A welding positioner's cradle is a steel box, open below. This part is its front side, which stiffens the box and carries a current-brush holder. Make 300 a year.

Datum: the tilt axis (x) where the spindle axis (z, up) crosses it.

- It fits between end plates whose inner faces are at x = −152.15 and 120.15 mm, under a top plate at z = 33.65 mm. The end plates reach down to z = −47 mm.
- The brush holder bolts on outside with two M6 screws at x = −67 and −92 mm, z = 8 mm. The inside is closed by then, so no spanner reaches it.
- The brush presses down on its holder with 23 N, at x = −123 mm and 31 mm in front of the wall.
- A tray inside rises to z = −12 mm. Its M4 screws pass through at x = 84 and −39 mm, z = −20 mm.

The loads are small. The brush's 23 N acts 43.5 mm from the middle of the two M6 screws, so each sees about 23 × 43.5 / 25 = 40 N from the twist. The wall's main work is to join the thick end plates and top plate into a box.

I use flat S235, 2.28 mm thick, laser-cut to 272.3 by 80.65 mm. It fills the opening, and its edges are welded to the plates round it. It needs no folds, since those plates already hold it on three sides.

Nobody can hold a nut inside once the tray is on. The brush screws therefore get 8.7 mm holes for clinch nuts, pressed in from the inside so that tightening pulls them against the sheet. They sit above the tray's rim and don't foul it. The tray's screws come from outside through two 4.5 mm clearance holes. All four holes are cut with the outline.

CAD program (FreeCAD, mm):

```python
"""Front wall, drawn flat: x is the brief's x, y is the brief's z (up), and z runs outward from the wall's inner face."""

import FreeCAD as App
import Part
from FreeCAD import Vector

CRADLE_LEFT = -158
CRADLE_RIGHT = 126
CRADLE_TOP = 40
CRADLE_BOTTOM = -47
DECK_T, WALL_T = 6.35, 2.28
DECK_UNDER = CRADLE_TOP - DECK_T
FACING = 0.5
PAN_SCREWS, PAN_SCREW_Z = (84, -39), -20
BRUSH_SCREWS = ((-67, 8), (-92, 8))
CLEARANCE = {3: 3.4, 4: 4.5, 5: 5.5, 6: 6.6, 8: 9}
CLINCH = {4: (5.4, 7.9, 2), 6: (8.7, 11, 4)}


def slab(xs, ys, zs):
    """A box between two values on each axis."""
    return Part.makeBox(*(abs(b - a) for a, b in (xs, ys, zs)), Vector(min(xs), min(ys), min(zs)))


def hole(x, y, radius):
    return Part.makeCylinder(radius, WALL_T + 2, Vector(x, y, -1))


INSIDE_X = (CRADLE_LEFT + DECK_T - FACING, CRADLE_RIGHT - DECK_T + FACING)
holes = BRUSH_SCREWS
d = CLINCH[6][0]

wall = slab(INSIDE_X, (CRADLE_BOTTOM, DECK_UNDER), (0, WALL_T))
wall = wall.cut([hole(x, PAN_SCREW_Z, CLEARANCE[4] / 2) for x in PAN_SCREWS])
wall = wall.cut([hole(x, y, d / 2) for x, y in holes])

result = wall
Part.show(result)
```
